Inside a small vehicle the left drive wheel turns in a slot in the base plate, next to loose leads and circuit boards. It needs a cover that keeps spray in and leads out. Heights are from the plate's top, the rest from the wheel's centre.
- Tyre: 140 mm diameter, 50 mm wide, axis at 37 mm height. It rises 4 mm and drops 3 mm.
- Its axle leaves inboard, 22 mm thick, and moves with it.
- A pivot shaft with a 15 mm nut lies 80 mm behind the axis at 37 mm height. It comes from inboard through a 30 mm wide lug, whose face is 36 mm inboard of the wheel's mid-plane, and ends 22 mm inboard of that plane.
- The vehicle's front wall stands 75 mm ahead. A light board on its inside stands 66 mm ahead, from 79 to 115 mm height.
- Room: 57 mm outboard at plate level and 40 mm above it, 40 mm inboard, 124 mm high.
- Plate: two M4 threads, 45 mm outboard, at 40 mm ahead and 55 mm behind.
- Fitted from above after the wheel; 300 a year.

Nothing loads this cover, so it is 1 mm 5052 aluminium, cut flat and folded into a hood. That alloy bends well and needs no paint against spray.

The outer wall stands 37 mm from the wheel's middle and the roof at 118 mm, which leaves 6 mm over the tyre at full rise. The rear wall is at 75 mm, 4 mm behind the tread. At the front a 45 degree slope follows the tyre about 9 mm away; below it the hood is open towards the vehicle's wall.

That wall alone does not close the front. Sides that ended 61 mm ahead, where the cheek does, would stop 14 mm short of it, and the tyre would stand 9 mm out of them, so spray would get out and leads could reach the tread. So the outer wall, its foot and the inboard plate described below run on to 73 mm ahead, up to 77 mm height, which passes under the light board. They cannot pass that board from above, so the hood goes on before the vehicle's wall does. Upwards the front stays open round the board, with 6 mm between it and the slope's edge. The board's designer is therefore asked to lacquer it, and the wiring's designer to tie up the leads near it.

The slope's bend ends 3 mm short of its corner with the roof. A flat part that ended there too would leave a 2.4 mm slit above the tread, so the flat part reaches 2 mm further at both ends, which leaves 0.4 mm.

The hood has to drop over a wheel that is already on its axle. So the inner cheek starts only at 57 mm height, above the axle at its highest. The rear wall's inner corner is cut away by 11 mm up to the same height, which clears the pivot's nut and the shaft's end.

The cheek alone would leave the inboard side open below 57 mm, towards the leads and boards. So a flat 1 mm plate of the same alloy is riveted to the cheek's inboard face, from 73 mm ahead to 65 mm behind, and from 2 mm above the base plate up to 77 mm. Four 3.2 mm blind rivets, set from the inboard side before the hood is fitted, hold it. A slot 30 mm wide, open at the bottom and up to 57 mm height, lets it drop over the 22 mm axle with 4 mm to spare on each side. Gaps stay under the axle and beside the pivot's nut, so the designers of the boards near them are asked for lacquer, and the wiring's designer for tied leads, there too.

A 15 mm foot turns outward along the bottom, with two 4.5 mm holes over the threads, where a key reaches them from above.

The part in build123d (millimetres):

```python
"""Left wheel guard."""

import math
from build123d import *

CORNER_GAP = 0.2
CLEAR = {3: 3.4, 4: 4.5, 5: 5.5, 6: 6.6, 8: 8.4}
GUARD_T, GUARD_OUT, GUARD_IN, GUARD_FRONT, GUARD_REAR, GUARD_H, GUARD_SLOPE = 1, 37, 33, 61, 75, 118, 29
GUARD_CHEEK_Z, GUARD_NOTCH, GUARD_FOOT, GUARD_SCREWS = 57, 11, 15, [(45, -40), (45, 55)]
GUARD_NOSE, GUARD_NOSE_Z = 73, 77  # the sides run on this far ahead, under the light board
PLATE_REAR, PLATE_Z, PLATE_SLOT = 65, 2, 30  # plate on the cheek: its rear end, its lower edge, and its slot for the axle
RIVET_HOLE, GUARD_RIVETS = 3.3, [(y, 67) for y in (-50, -15, 20, 55)]


def rounded(points, plane=Plane.XY):
    """A face through corners (x, y) or (x, y, radius)."""
    if sum(a[0] * b[1] - b[0] * a[1] for a, b in zip(points, points[1:] + points[:1])) < 0:
        points = points[::-1]
    with BuildSketch(plane) as face:
        Polygon(*[p[:2] for p in points], align=None)
        for x, y, radius in [p for p in points if len(p) > 2]:
            fillet(face.vertices().sort_by_distance((x, y, 0))[0], radius)
    return face.sketch


def folded(line, t, r, plane):
    """The section of a sheet t thick that lies to the left of a line with square corners, bent at the inner radius r."""
    ways = [(Vector(b) - Vector(a)).normalized() for a, b in zip(line, line[1:])]
    near, far = [], []
    for point, before, after in zip(line, [ways[0], *ways], [*ways, ways[-1]]):
        turn, way = round(before.cross(after).Z), before + after
        other = Vector(point) + Vector(-way.Y, way.X) * (t if turn else t / 2)
        near.append((*point, r + t * (turn > 0)) if turn else point)
        far.append((other.X, other.Y, r + t * (turn < 0)) if turn else (other.X, other.Y))
    return rounded(near + far[::-1], plane)


def make_right_wheel_guard():
    t, bend, relief = GUARD_T, 2 * GUARD_T, 3 * GUARD_T
    x, nose, front, rear, top = GUARD_OUT, -GUARD_NOSE, -GUARD_FRONT, GUARD_REAR, GUARD_H
    knee, brow, inner = top - GUARD_SLOPE, front + GUARD_SLOPE, t + CORNER_GAP - GUARD_IN
    slope = Plane((0, (front + brow) / 2, (knee + top) / 2), x_dir=(1, 0, 0), z_dir=(0, -1, -1))
    with BuildPart() as guard:
        # Outer wall and inner cheek
        upper = [(brow + bend * math.tan(math.pi / 8), top - bend), (front, knee - bend * math.sqrt(2))]
        extrude(rounded([(nose, bend), (rear - bend, bend), (rear - bend, top - bend), *upper, (front, GUARD_NOSE_Z), (nose, GUARD_NOSE_Z, 5)], Plane.YZ.offset(x - t)), amount=t)
        extrude(rounded([(front, GUARD_CHEEK_Z, 5), (rear, GUARD_CHEEK_Z), (rear, top - bend), (brow - bend, top - bend), (front, knee)], Plane.YZ.offset(-GUARD_IN)), amount=t)
        # Roof, which laps over the rear wall's edge
        extrude(folded([(x, top - relief), (x, top), (-GUARD_IN, top), (-GUARD_IN, top - relief)], t, t, Plane.XZ.offset(relief - rear)), amount=rear - brow - relief - bend)
        with Locations((x - bend, rear, top)):
            Box(x + GUARD_IN - 2 * bend, rear - brow - CORNER_GAP, t, align=Align.MAX)
        # Front slope, and rear wall with a notch for the pivot's nut
        extrude(folded([(x, -relief), (x, 0), (inner, 0)], t, t, slope), amount=GUARD_SLOPE / math.sqrt(2) - relief, both=True)
        extrude(rounded([(inner, -t), (x - bend, -t), (x - bend, 0), (inner, 0)], slope), amount=GUARD_SLOPE / math.sqrt(2) - t, both=True)  # its flat part reaches past the bend
        extrude(folded([(x, rear - relief), (x, rear), (x - relief, rear)], t, t, Plane.XY.offset(relief)), amount=top - 2 * relief)
        extrude(rounded([(x - bend, 0), (x - bend, top - t - CORNER_GAP), (inner, top - t - CORNER_GAP), (inner, GUARD_CHEEK_Z), (inner + GUARD_NOTCH, GUARD_CHEEK_Z, 3), (inner + GUARD_NOTCH, 0)],
                        Plane.XZ.offset(-rear)), amount=t)
        # Flat plate riveted to the cheek, with a slot that drops over the axle; the rivets are left out
        side = PLATE_SLOT / 2
        extrude(rounded([(nose, PLATE_Z), (-side, PLATE_Z), (-side, GUARD_CHEEK_Z), (side, GUARD_CHEEK_Z), (side, PLATE_Z), (PLATE_REAR, PLATE_Z), (PLATE_REAR, GUARD_NOSE_Z), (nose, GUARD_NOSE_Z, 5)],
                        Plane.YZ.offset(-GUARD_IN - t)), amount=t)
        with BuildSketch(Plane.YZ.offset(-GUARD_IN - t)):
            with Locations(*GUARD_RIVETS):
                Circle(RIVET_HOLE / 2)
        extrude(amount=2 * t, mode=Mode.SUBTRACT)
        # Foot
        extrude(folded([(x - t, relief), (x - t, 0), (x + GUARD_FOOT, 0)], t, t, Plane.XZ.offset(relief - rear)), amount=rear - nose - relief)
        with Locations(*GUARD_SCREWS):
            Hole(CLEAR[4] / 2)
    return guard.part


with BuildPart() as guard:
    add(mirror(make_right_wheel_guard(), Plane.YZ, mode=Mode.PRIVATE))

result = guard.part
```
